Liquid tank for a spraying drone, lifted in and out by hand. In mm from the bay's centre, y forward, z from the seat.

- Holds 6 L of crop spray, unpressurised; 6.5 g at landing.
- The bay below z −6 is 173 wide and 128 long.
- Rests on ledges at x ±92.5, 50 long, with their tops at z 1.5, and pads at (±45, 110), with theirs at z 0.6.
- Fixed tongues point inward to x ±72, 23 wide at the tip, 34 at the root. Foam on them, 6 thick, must be squeezed to 4 and hold the tank lengthwise too.
- In front a cover rises on the centre line from y 162 at z 0 to y 168 at z 87. Towards the sides it comes back, through (±59, 157, 82) and (±96, 139, 69) to (±120, 103, 1). Behind, another cover begins at y −64.
- Filler: 89 neck, end at (0, 114, 142), tilted 13° forward; thread pitch 6, two turns, ridge 1.7.
- Outlet at the lowest point: 30 spigot on the centre, end at z −192.5, thread pitch 4. A 2.5 plate with a 34.6 × 46.6 oval hole is clamped against the tank at z −175 and must not turn.
- 3,000 a year.

A closed vessel with a handle and two threaded necks suits extrusion blow moulding, and HDPE stands crop sprays. At 3,000 a year the mould pays.

Most of the depth is a stem, 148 × 120 mm, which leaves 12.5 mm to each side of the bay and 4 mm at each end. Above the ledges the tank widens into a shoulder that carries the full weight and brings the volume to an estimated 6.45 L.

A flute in each side of the stem, 6 mm deep with a 26 mm floor, puts the wall at x 68. That squeezes the foam to 4 mm, and the sloping flanks hold the tank lengthwise.

The wall is 3 mm nominal. Edges are rounded to 8 mm, and a 45° haunch joins stem and shoulder, because sharp corners would blow thin. The hollow handle is 28 × 18 mm, for a lift of about 66 N. The room under the grip is about 75 mm long and 48 to 53 mm high, and 41 mm over the step at its front, which takes three gloved fingers. A grip 25 mm lower would leave only 23 to 28 mm, and 16 mm over the step, too tight for a gloved hand.

The spigot has an oval root, 34 × 46 mm, that keys the plate. Its end and the neck's are milled to give flat sealing faces.

CAD program (CadQuery, mm):

```python
"""Tank. Here z counts from the ground: the seat, z 0 in the brief, is at 311."""

from math import hypot, pi, radians, tan
import cadquery as cq

CORNERS = [(1, 1), (-1, 1), (-1, -1), (1, -1)]  # front right, front left, rear left, rear right
DRAFT = 1
RIDGE = (0, 168, 398)
CREASE_1 = (59, 157, 393)
CREASE_2 = (96, 139, 380)
HEEL = (120, 103, 312)
SADDLE_FACETS = [(RIDGE, CREASE_1, (0, 162, 311)), (CREASE_1, CREASE_2, (92, 135, 311)), (CREASE_2, HEEL, (92, 135, 311))]
TANK_WALL, TANK_ROUND, TANK_GAP, TANK_SEAT_Z, TANK_FOOT_Z = 3, 8, 2, 311, 136
TANK_SIDE = ((118, 80, 334), (105, -56, 335), (95, 125, 391))
TANK_FACETS = [TANK_SIDE, ((118, 80, 334), (105, -56, 335), (116, 80, 313)),
               ((0, 160, 408), (0, 30, 431), (48, 30, 426)), ((48, 30, 426), (74, 32, 415), (95, 125, 392)),
               ((0, -62, 311), (0, -62, 411), (100, -60, 311)), ((96, -61, 311), (106, -48, 311), (88, -61, 360)),
               ((0, 166, 397), (58, 155, 392), (0, 156, 409)), ((58, 155, 392), (95, 137, 380), (92, 126, 393))]
TANK_STEP = ((0, 20, 432), (70, 25, 416), (0, 14, 422))  # across the top, down to the lower back
TANK_BACK = [((0, 20, 424), (0, -50, 412), (44, 20, 422)), ((44, 20, 422), (74, 22, 407), (69, -62, 388)), ((0, -62, 392), (60, -61, 390), (0, -48, 413))]
PANEL_DEPTH, PANEL_SLOPE = 7, 42
PANEL = [(104, 385), (76, 338), (-90, 336), (-90, 430), (-20, 424), (32, 408)]  # y, z of the sunken side panel
STEM_PLAN = [(0, 60), (49, 59), (74, 34), (74, -34), (49, -59), (0, -60)]
HAUNCH = 3.5  # where the stem meets the shoulder
FLUTE_W, FLUTE_DEPTH, FLUTE_FLANK = 26, 6, 7.5
HANDLE_PATH, HANDLE_W, HANDLE_T, HANDLE_BEND, HANDLE_ROUND = [(48, 405), (38, 483), (-51, 475), (-52, 385)], 28, 18, 12, 6  # high enough for gloved fingers over the step
HANDLE_FEET = [((416, 48, 36, 42), (432, 26, 17, 44)), ((385, 44, 37, -42.5), (428, 26, 17, -51.3))]  # height, across, along, y of each blend's ends
CAP_Y = 115
CAP_Z = 458
CAP_TILT = 13
NECK_D, NECK_PITCH, NECK_TURNS, NECK_THREAD_Z, CAP_TOP, CAP_SEAL = 89, 6, 2, -21, 3, 2
NECK_RIDGE, NECK_CREST, NECK_FLANK, NECK_START, CREST_BREAK = 1.7, 1.6, 15, 15, 0.4  # trapezoidal, right-handed
NECK_TOP, NECK_BLEND, HANDLE_BLEND = -CAP_TOP - CAP_SEAL, 5, 3
SPIGOT_D, SPIGOT_END, SPIGOT_KEY, SPIGOT_MOUTH = 30, 118.5, (34, 46, 2.2), 2.5  # the outlet is blown with the tank; its oval root keys the plate
SPIGOT_PITCH, SPIGOT_TURNS, SPIGOT_THREAD_Z, SPIGOT_RIDGE, SPIGOT_CREST = 4, 3, 120.5, 1.3, 1.2  # trapezoidal, right-handed


def both(half):
    """A whole outline from its right half."""
    return list(half) + [(-x, y) for x, y in reversed(half) if x]


def setback(points, by):
    """The outline with each side moved inward: by one distance, or by one for each side."""
    count = len(points)
    by = by if isinstance(by, list) else [by] * count
    sides = list(zip(points, points[1:] + points[:1]))
    turn = 1 if sum(a[0] * b[1] - b[0] * a[1] for a, b in sides) > 0 else -1
    lines = []
    for (a, b), d in zip(sides, by):
        long = hypot(b[0] - a[0], b[1] - a[1])
        nx, ny = turn * (a[1] - b[1]) / long, turn * (b[0] - a[0]) / long
        lines.append((nx, ny, nx * a[0] + ny * a[1] + d))
    return [((c * e - f * b) / (a * e - d * b), (a * f - d * c) / (a * e - d * b)) for (a, b, c), (d, e, f) in zip(lines[-1:] + lines, lines)]


def stack(levels, plane=cq.Plane.XY()):
    """A flat-sided loft through (height, outline)."""
    wires = [cq.Wire.makePolygon([plane.toWorldCoords((x, y, z)) for x, y in points], close=True) for z, points in levels]
    return cq.Solid.makeLoft(wires, True)


def prism(points, z0, z1, draft=DRAFT, plane=cq.Plane.XY()):
    """An outline at z0, drawn to z1 and narrowing on the way."""
    return stack([(z0, points), (z1, setback(points, abs(z1 - z0) * tan(radians(draft))))], plane)


def oblong(w, l, y=0):
    return [(sx * w / 2, y + sy * l / 2) for sx, sy in CORNERS]


def post(z0, z1, d):
    """A round boss or hole about Z."""
    return cq.Workplane(obj=cq.Solid.makeCylinder(d / 2, abs(z1 - z0), cq.Vector(0, 0, z0), cq.Vector(0, 0, z1 - z0)))


def faceted(facets, inside, inset=0, low=200):
    """The convex body behind the facets and their mirror images, above the height low."""
    body = cq.Workplane("XY", origin=(0, 0, low)).box(600, 900, 600 - low, centered=(True, True, False))
    for corners in facets:
        for side in (1, -1):
            a, b, c = (cq.Vector(side * x, y, z) for x, y, z in corners)
            out = (b - a).cross(c - a).normalized()
            out = out * (1 if out.dot(a - cq.Vector(*inside)) > 0 else -1)
            if max(out.dot(v.Center() - a) for v in body.vertices().vals()) > 1e-4 - inset:
                beyond = cq.Workplane(cq.Plane(origin=a - out * inset, normal=out)).rect(3000, 3000).extrude(2000)
                body = body.cut(beyond)
    return body


def on_facet(corners, spots):
    """A side facet's plane, and where the spots (y, z) lie in it."""
    a, b, c = (cq.Vector(*p) for p in corners)
    n = (c - a).cross(b - a)
    plane = cq.Plane(origin=a, normal=n)
    local = [plane.toLocalCoords(cq.Vector(a.x - (n.y * (y - a.y) + n.z * (z - a.z)) / n.x, y, z)) for y, z in spots]
    return plane, [(p.x, p.y) for p in local]


def helix(section, pitch, turns, z=0):
    """A right-handed ridge about Z from its section in (radius, height), starting NECK_START degrees from +x."""
    middle = sum(r for r, _ in section) / len(section)
    path = cq.Wire.makeHelix(pitch, pitch * turns, middle)
    ridge = cq.Workplane("XZ").polyline(section).close().sweep(path, isFrenet=True)
    return ridge.translate((0, 0, z)).rotate((0, 0, 0), (0, 0, 1), NECK_START)


def tooth(root, crest, width, flank):
    """A thread's section from the radius root to the radius crest, where it has that width."""
    foot = width / 2 + abs(crest - root) * tan(radians(flank))
    return [(root, -foot), (crest, -width / 2), (crest, width / 2), (root, foot)]


def blended(body, part, radius):
    """The body and the part in one, with a fillet along the line where they meet."""
    old = cq.Compound.makeCompound(body.edges().vals() + part.edges().vals())

    def is_joint(edge):
        return cq.Vertex.makeVertex(*edge.positionAt(0.5).toTuple()).distance(old) > 0.01

    return body.union(part).edges().filter(is_joint).fillet(radius)


CAP_PLACE = cq.Location((0, CAP_Y, CAP_Z)) * cq.Location((0, 0, 0), (1, 0, 0), -CAP_TILT)


def stem_plan(inset):
    """The stem's outline with a flute in each side, set in."""
    (x, _), half = STEM_PLAN[2], FLUTE_W / 2
    flute = [(x, half + FLUTE_FLANK), (x - FLUTE_DEPTH, half), (x - FLUTE_DEPTH, -half), (x, -half - FLUTE_FLANK)]
    return setback(both(STEM_PLAN[:3] + flute + STEM_PLAN[3:]), inset)


def tank_cores():
    """Shoulder, stem and the handle's feet, set in by the radius that rounds their edges."""
    r = TANK_ROUND
    seat = ((0, 0, TANK_SEAT_Z), (0, 50, TANK_SEAT_Z), (100, 0, TANK_SEAT_Z + 100 * tan(radians(DRAFT))))
    front, back = (faceted(TANK_FACETS + top + [seat], (0, 80, 360), r) for top in ([TANK_STEP], TANK_BACK))
    shoulder = front.union(back).intersect(faceted(SADDLE_FACETS, (0, 100, 350), r + TANK_GAP))
    side, spots = on_facet(TANK_SIDE, PANEL)
    panel = prism(setback(spots, -10), 0, -r - PANEL_DEPTH, PANEL_SLOPE, side)
    shoulder = shoulder.cut(panel).cut(panel.mirror("YZ"))
    stem = prism(stem_plan(r), TANK_FOOT_Z + r, TANK_SEAT_Z + 20, 0)
    feet = [stack([(z, oblong(across - 2 * r, along - 2 * r, y)) for z, across, along, y in ends]) for ends in HANDLE_FEET]
    return [shoulder.solids().val(), stem, *feet]


def rounded(core, radius):
    """The core grown by the radius, which rounds its edges."""
    outer = max(core.shell([], radius).Shells(), key=lambda shell: shell.Area())
    return cq.Workplane(obj=cq.Solid.makeSolid(outer).clean())


def tank_haunch(inset):
    """Slopes at 45 degrees from the stem out to the shoulder; behind, the two are all but flush."""
    plan, start = stem_plan(TANK_ROUND), TANK_SEAT_Z - HAUNCH + inset * tan(pi / 8)
    behind = [max(a[1], b[1]) < STEM_PLAN[3][1] for a, b in zip(plan, plan[1:] + plan[:1])]
    wires = []
    for grow in (-1, HAUNCH + 4):
        outline = setback(plan, [1 if back else -grow for back in behind])[::-1]
        wire = cq.Wire.makePolygon([cq.Vector(x, y, start + grow) for x, y in outline], close=True)
        wires += wire.offset2D(TANK_ROUND - inset)
    return cq.Workplane(obj=cq.Solid.makeLoft(wires, True))


def tank_handle(inset):
    path = cq.Workplane("YZ").moveTo(*HANDLE_PATH[0])
    for corner in zip(HANDLE_PATH, HANDLE_PATH[1:], HANDLE_PATH[2:]):
        a, b, c = (cq.Vector(y, z, 0) for y, z in corner)
        back, on = (a - b).normalized(), (c - b).normalized()
        reach = HANDLE_BEND / tan(back.getAngle(on) / 2)
        p, q = b + back * reach, b + on * reach
        path = path.lineTo(p.x, p.y).tangentArcPoint((q.x, q.y), relative=False)
    path = path.lineTo(*HANDLE_PATH[-1]).wire().val()

    w, t = HANDLE_W / 2, HANDLE_T / 2
    outline = setback(both([(0, t), (w, t - 0.6), (w, 0.6 - t), (0, -t)]), inset)[::-1]
    section = cq.Sketch().polygon(outline + outline[:1]).vertices("<X or >X").fillet(HANDLE_ROUND - inset)
    (y0, z0), (y1, z1) = HANDLE_PATH[:2]
    start = cq.Plane(origin=(0, y0, z0), xDir=(1, 0, 0), normal=(0, y1 - y0, z1 - z0))
    return cq.Workplane(start).placeSketch(section).sweep(path, transition="transformed")


def tank_skin(inset=0):
    shoulder, stem, front_foot, rear_foot = (rounded(core, TANK_ROUND - inset) for core in tank_cores())
    neck = post(NECK_TOP + inset, -70, NECK_D - 2 * inset).val().moved(CAP_PLACE)
    skin = blended(shoulder, cq.Workplane(obj=neck), NECK_BLEND + inset)
    for foot in (front_foot, rear_foot):
        skin = blended(skin, foot, HANDLE_BLEND + inset)
    for part in (stem, tank_haunch(inset), tank_handle(inset)):
        skin = skin.union(part)
    return skin


def blown_tooth(d, ridge, width):
    """A thread's section on the diameter d, with the edges of its crest broken so that the skin reaches them."""
    foot, (r, low), *_ = tooth(d / 2 - 0.4, d / 2 + ridge, width, NECK_FLANK)
    half = [foot, (r - CREST_BREAK, low - CREST_BREAK * tan(radians(NECK_FLANK))), (r, low + CREST_BREAK * 0.7)]
    return half + [(r, -z) for r, z in reversed(half)]


def neck_thread():
    ridge = blown_tooth(NECK_D, NECK_RIDGE, NECK_CREST)
    return cq.Workplane(obj=helix(ridge, NECK_PITCH, NECK_TURNS, NECK_THREAD_Z).val().moved(CAP_PLACE))


def oval(across, along, z0, z1):
    return cq.Workplane("XY", origin=(0, 0, z0)).slot2D(along, across, 90).extrude(z1 - z0)


def spigot():
    """The outlet under the tank."""
    across, along, high = SPIGOT_KEY
    return oval(across, along, TANK_FOOT_Z - high, TANK_FOOT_Z + 1).union(post(SPIGOT_END, TANK_FOOT_Z, SPIGOT_D))


def bell_mouth(duct, z):
    """A duct that opens upward at z, over an edge that the blown wall leaves rounded."""
    return blended(duct, post(z, z + 1, 2 * SPIGOT_D), SPIGOT_MOUTH)


def spigot_way():
    across, along, high = SPIGOT_KEY
    floor = TANK_FOOT_Z + TANK_WALL
    sump = cq.Workplane("XY", origin=(0, 0, floor - high)).rect(100, 100).extrude(-50)
    bore = bell_mouth(post(SPIGOT_END, floor - high + 0.5, SPIGOT_D - 2 * TANK_WALL), floor - high)
    root = bell_mouth(oval(across - 2 * TANK_WALL, along - 2 * TANK_WALL, SPIGOT_END, floor + 0.5), floor)
    return bore.intersect(sump).union(root.cut(sump))


def spigot_thread():
    ridge = blown_tooth(SPIGOT_D, SPIGOT_RIDGE, SPIGOT_CREST)
    return helix(ridge, SPIGOT_PITCH, SPIGOT_TURNS, SPIGOT_THREAD_Z)


def make_tank():
    tank = tank_skin().union(neck_thread()).union(spigot()).union(spigot_thread())
    return tank.cut(tank_skin(TANK_WALL)).cut(spigot_way())


result = make_tank()
```
